The steering link of a 1/10 buggy snaps on to a ball under the servo's horn. Design the stud that carries this ball.

- The horn's arm is aluminium, 4.5 mm thick, with an M3 thread right through it.
- Ball: 5.5 mm across, its centre 5.5 mm below the arm's underside.
- Load: 110 N sideways at the ball, in both directions, with knocks.
- The link's cup must be able to tilt on the ball.
- As the arm swings, it passes over the servo's tab, 9.7 mm below its underside.
- It is screwed in from below, must not work loose, and is replaced in the workshop with a hex key.
- Mud and water reach it. 1,500 a year.

A ball on a short stem is a turned part. The load bends it, so I choose 42CrMo4, blackened. At the flange the 3 mm neck sees 110 N x 4.5 mm, which is 187 MPa.

The thread is the weaker place. Its relief, 2.3 mm across, would see about 500 MPa if it took the bending alone. A flange 5 mm across therefore seats against the arm and shares it, and the relief lets the flange pull up flat. The shank is 5 mm long and stands 0.5 mm out of the arm; beyond the 1 mm relief, its thread grips a little over 3 mm of aluminium. Nothing in the stud's shape locks this thread, and knocks from both sides would work it loose. It therefore goes in with medium-strength thread locker, on clean, dry threads; the hex key can still undo it. Each new stud needs fresh locker, and a day for it to cure before the buggy runs.

The neck is little more than half the ball's width, which leaves the cup room to tilt. The ball is cut flat 2.3 mm below its centre, 1.9 mm above the tab. A 2 mm hex socket is broached there, 2 mm deep over a drilled pilot, and the pilot ends inside the ball, so the neck stays solid.

The model, in build123d:

```python
"""Ball stud. The flange's face lies at z = 0, the thread above it and the ball below. The thread goes in with medium-strength thread locker."""

import math
from build123d import *

BALL_D, BALL_DROP, BALL_FLAT, STUD_L, STUD_SOCKET, STUD_SOCKET_DEPTH = 5.5, 5.5, 2.3, 5, 2, 2
STUD_FLANGE_D, STUD_FLANGE_T, STUD_NECK_D, STUD_RELIEF_D, STUD_RELIEF_W, STUD_PILOT_D, STUD_PILOT_DEPTH = 5, 1, 3, 2.3, 1, 2.05, 2.5
BASE = (Align.CENTER, Align.CENTER, Align.MIN)


def level(z):
    return Plane.XY.offset(z)


neck_end = -BALL_DROP + math.sqrt(BALL_D**2 - STUD_NECK_D**2) / 2
flat_r = math.sqrt(BALL_D**2 / 4 - BALL_FLAT**2)
with BuildPart() as stud:
    with BuildSketch(Plane.XZ):
        with BuildLine():
            Polyline((flat_r, -BALL_DROP - BALL_FLAT), (0, -BALL_DROP - BALL_FLAT), (0, STUD_L), (STUD_RELIEF_D / 2, STUD_L), (3 / 2, STUD_L - (3 - STUD_RELIEF_D) / 2), (3 / 2, STUD_RELIEF_W),
                     (STUD_RELIEF_D / 2, STUD_RELIEF_W), (STUD_RELIEF_D / 2, 0), (STUD_FLANGE_D / 2, 0), (STUD_FLANGE_D / 2, -STUD_FLANGE_T), (STUD_NECK_D / 2, -STUD_FLANGE_T), (STUD_NECK_D / 2, neck_end))
            ThreePointArc((STUD_NECK_D / 2, neck_end), (BALL_D / 2, -BALL_DROP), (flat_r, -BALL_DROP - BALL_FLAT))
        make_face()
    revolve(axis=Axis.Z)
    with BuildSketch(level(-BALL_DROP - BALL_FLAT)):
        RegularPolygon(STUD_SOCKET / 2, 6, major_radius=False)
    extrude(amount=STUD_SOCKET_DEPTH, mode=Mode.SUBTRACT)
    with Locations((0, 0, -BALL_DROP - BALL_FLAT)):
        Cylinder(STUD_PILOT_D / 2, STUD_PILOT_DEPTH, align=BASE, mode=Mode.SUBTRACT)

result = stud.part
```
